Under the right front motor of a tilt-rotor drone, a cover must shield the motor's bracket and cable plug from snow, and tilt with them through 100°. Datum is where motor axis and tilt axis cross, z up along the motor, y outward. The bracket has a wall 19 mm wide from y −25 to −15, reaching down to z −11.2 with an M3 thread in its foot at y −20, and a plate 26 mm wide from y −25 to 13, at z 11 to 15. Above it sits the motor's 40 mm base. The tilt shaft, hollow for the motor's wires, comes through the wall to y −12.3; a circlip on it, just outside the wall, reaches 8.1 mm above the axis and 6.6 mm below. The plug's two halves, 12 × 6 mm and together 16 mm long, meet at y 2 on the tilt axis and mustn't work apart. The arm's tip ends at y −26 with a section 81 mm long and 27 thick, pitched 12°. It carries only air loads of about 1 N; 30 a year.

Two shapes have to meet here: the arm's flat section and the round motor. I join a short aerofoil cap, starting 1 mm from the arm's tip and rounded off at y 24, to a bowl of 44 mm that closes under the motor's 40 mm base. The cap is pitched 12° so that it continues the arm while the motor stands upright.

A cap open toward the arm would fail the snow cover in cruise: turned 90° to the arm, about 38 mm of its rear and 17 mm of its nose stand clear of the arm's tip, and snow could blow in past the bracket to the plug. So a 1.2 mm wall closes that end, from y −25 to −23.8, cut out only for the bracket, with at most 0.3 mm of play.

Loads are tiny, so the wall is 1.2 mm, for handling. PA12 printing makes the blend and the inner ribs at once, and for 30 a year nothing cheaper needs no tool.

Inside, a printed rest encloses the plug with 0.2 mm of play. Its end walls keep the two halves from parting, while gaps let the wires pass. The top is open, so the pod slips on from below over the finished wiring. One M3 screw into the bracket's foot holds it, and the pocket round the bracket's wall keeps it from turning.

The part in build123d (millimetres):

```python
"""Right pod. The left one is built with y outward, then mirrored: in the result outward is -y."""

import functools
import math
from bisect import bisect
from collections import namedtuple
from build123d import *

ADD, CUT = Mode.ADD, Mode.SUBTRACT
HERE = Location()
Y = Vector(0, 1, 0)
Z = Vector(0, 0, 1)
FAR = 60  # a cut or a rib that runs right through
RIB = 1.0
PLAY = 0.2
Foil = namedtuple("Foil", "rows shape camber edge")
FULL = ((0, 0), (0.01, 0.29), (0.04, 0.56), (0.1, 0.81), (0.2, 0.96), (0.32, 1), (0.45, 0.98), (0.6, 0.88), (0.75, 0.66), (0.88, 0.36), (1, 0))
POD_FOIL = Foil(((-25, 30, -51, 29, 0), (-12, 30, -45, 29.5, 0), (0, 29, -37, 29, 0), (10, 26, -29, 27, 0), (18, 20, -20, 22, 0), (24, 8, -8, 10, 0)), FULL, 0, 1.7)
FOIL_STEPS = (0.1, 0.2, 0.32, 0.45, 0.57, 0.68, 0.78, 0.87, 0.94, 1)
ARM_PITCH = 12
CRADLE_IN, CRADLE_OUT, CRADLE_HALF, CRADLE_UNDER, CRADLE_TOP = -25, -15, 13, 11, 15
WALL_HALF = 9.5
WALL_FOOT = -11.2
CRADLE_SCREW = (CRADLE_IN + CRADLE_OUT) / 2
POD_D, POD_SEAT = 44, -12.4
MOTOR_PLUG, MOTOR_PLUG_Y = (12, 6, 8), 2  # in the pod, so that no plug has to pass the shaft
CLEAR_M3 = 3.4


def block(xs, ys, zs, at=HERE, mode=ADD):
    """A box between two x, two y and two z; one number stands for plus and minus."""
    spans = [s if isinstance(s, tuple) else (-s, s) for s in (xs, ys, zs)]
    with Locations(at * Pos(*(sum(s) / 2 for s in spans))):
        Box(*(abs(b - a) for a, b in spans), mode=mode)


def pin(d, z0, z1, at=HERE, mode=ADD):
    with Locations(at * Pos(0, 0, (z0 + z1) / 2)):
        Cylinder(d / 2, abs(z1 - z0), mode=mode)


def bends(corners):
    """For each corner (x, y, radius) of a closed outline: where its arc starts and ends, and its radius, negative where it turns clockwise."""
    out = []
    for before, corner, after in zip(corners[-1:] + corners[:-1], corners, corners[1:] + corners[:1]):
        p, r = Vector(*corner[:2]), corner[2] if len(corner) > 2 else 0
        a, b = (p - Vector(*before[:2])).normalized(), (Vector(*after[:2]) - p).normalized()
        turn = math.atan2(a.cross(b).Z, a.dot(b))
        reach = r * math.tan(abs(turn) / 2)
        out.append((p - a * reach, p + b * reach, math.copysign(r, turn)))
    return out


def outline(corners):
    arcs, edges = bends(corners), []
    for (_, last, _), (start, end, r) in zip(arcs[-1:] + arcs[:-1], arcs):
        if (start - last).length > 1e-6:
            edges.append(Edge.make_line(last, start))
        if r:
            chord = end - start
            sag = r - math.copysign(math.sqrt(r * r - chord.length ** 2 / 4), r)
            edges.append(Edge.make_three_point_arc(start, (start + end) / 2 + chord.normalized().cross(Z) * sag, end))
    return Face(Wire(edges))


def blend(rows, s):
    """The row at s, on curves that pass through the given rows and never overshoot them."""
    rates = [[(v - u) / (b[0] - a[0]) for u, v in zip(a, b)] for a, b in zip(rows, rows[1:])]
    slopes = [rates[0], *([2 * p * q / (p + q) if p * q > 0 else 0 for p, q in zip(a, b)] for a, b in zip(rates, rates[1:])), rates[-1]]
    k = min(max(bisect([r[0] for r in rows], s) - 1, 0), len(rows) - 2)
    h = rows[k + 1][0] - rows[k][0]
    t = (s - rows[k][0]) / h
    return [(1 + 2 * t) * (1 - t) ** 2 * a + t * (1 - t) ** 2 * h * p + t * t * (3 - 2 * t) * b + t * t * (t - 1) * h * q for a, b, p, q in zip(rows[k], rows[k + 1], slopes[k], slopes[k + 1])]


def foil_point(foil, y, share, face=0):
    """At span y and that share of the chord: on the upper face (1), the lower face (-1) or the mean line (0)."""
    _, front, rear, thick, rise = blend(foil.rows, y)
    half = thick / 2 * blend([(math.sqrt(a), b) for a, b in foil.shape], math.sqrt(share))[1] + foil.edge / 2 * share ** 2
    return Vector(front + share * (rear - front), y, rise + 4 * foil.camber * (front - rear) * share * (1 - share) + face * half)


def foil_section(foil, y, wall=0):
    """The aerofoil at span y, or the room inside its skin."""
    last = 1
    if wall:
        deep = lambda share: (foil_point(foil, y, share, 1) - foil_point(foil, y, share, -1)).Z
        for _ in range(6):
            last -= (deep(last) - 2 * wall - 1) / (deep(last) - deep(last - 0.01)) * 0.01
    rim = lambda s: foil_point(foil, y, s * s * last, 1 if s > 0 else -1)
    marks = [*(-s for s in FOIL_STEPS[::-1]), 0, *FOIL_STEPS]
    points = [rim(s) + (Y.cross(rim(s + 0.005) - rim(s - 0.005)).normalized() * -wall if wall else Vector()) for s in marks]
    return Wire([Edge.make_spline(points, parameters=marks), Edge.make_line(points[-1], points[0])])


def foil_solid(foil, stations, wall=0):
    return Solid.make_loft([foil_section(foil, y, wall) for y in stations])


def pod_bowl(inset):
    r = POD_D / 2 - inset
    bowl = outline([(0, -12 + inset), (r, -12 + inset, 13 - inset), (r, CRADLE_TOP - 0.3 + inset), (0, CRADLE_TOP - 0.3 + inset)])
    revolve(bowl.moved(Rot(90, 0, 0)), Axis.Z)


@functools.cache
def make_left_pod():
    spans, pitched, screw = [row[0] for row in POD_FOIL.rows], Rot(0, -ARM_PITCH, 0), Pos(0, CRADLE_SCREW, POD_SEAT)
    (half, low), plug = (size / 2 for size in MOTOR_PLUG[:2]), Pos(0, MOTOR_PLUG_Y, 0)
    with BuildPart() as rest:  # the motor's plug lies in it, and can't part there
        block(RIB / 2, MOTOR_PLUG[2], (-FAR, -low), plug)
        block(half + PLAY + RIB, MOTOR_PLUG[2] + PLAY + RIB, (-low - RIB, CRADLE_UNDER), plug)
        block(half + PLAY, MOTOR_PLUG[2] + PLAY, (-low, FAR), plug, CUT)
        block(half - 1, FAR, (-low, FAR), plug, CUT)
    with BuildPart() as pod:
        add(foil_solid(POD_FOIL, spans).moved(pitched))
        pod_bowl(0)
        with BuildPart(mode=CUT):
            add(foil_solid(POD_FOIL, [spans[0] - 0.5, *spans[1:-1]], 1.2).moved(pitched))
            pod_bowl(1.2)
            block(FAR, (CRADLE_IN - 1, CRADLE_IN + 1.2), FAR, mode=CUT)  # the end wall keeps snow out when the pod is turned to the arm
            block(WALL_HALF + 1.7, (CRADLE_IN - 1, CRADLE_OUT + 1.5), (-FAR, -5), mode=CUT)
            add(rest.part, mode=CUT)
        with BuildPart(mode=CUT):
            block(WALL_HALF + PLAY, (CRADLE_IN - 1, CRADLE_OUT + PLAY), (WALL_FOOT, FAR))
            block(WALL_HALF + PLAY, (CRADLE_OUT, CRADLE_OUT + 3), (-7.5, FAR))  # room for the circlip
            block(CRADLE_HALF + 0.3, (CRADLE_IN - 1, CRADLE_HALF + 0.3), (CRADLE_UNDER - PLAY, FAR))
            block(CRADLE_HALF + 0.3, (CRADLE_IN + 1.2, CRADLE_HALF + 0.3), (CRADLE_UNDER - 3, FAR))  # deeper, but not in the end wall
            pin(POD_D + 0.6, CRADLE_TOP - 0.3, FAR)
            pin(CLEAR_M3, -1, 3, screw)
            pin(6.2, -10, 0, screw)
    return pod.part


shape = make_left_pod()

with BuildPart() as other:
    add(shape)
    mirror(about=Plane.XZ, mode=Mode.REPLACE)

result = other.part
```
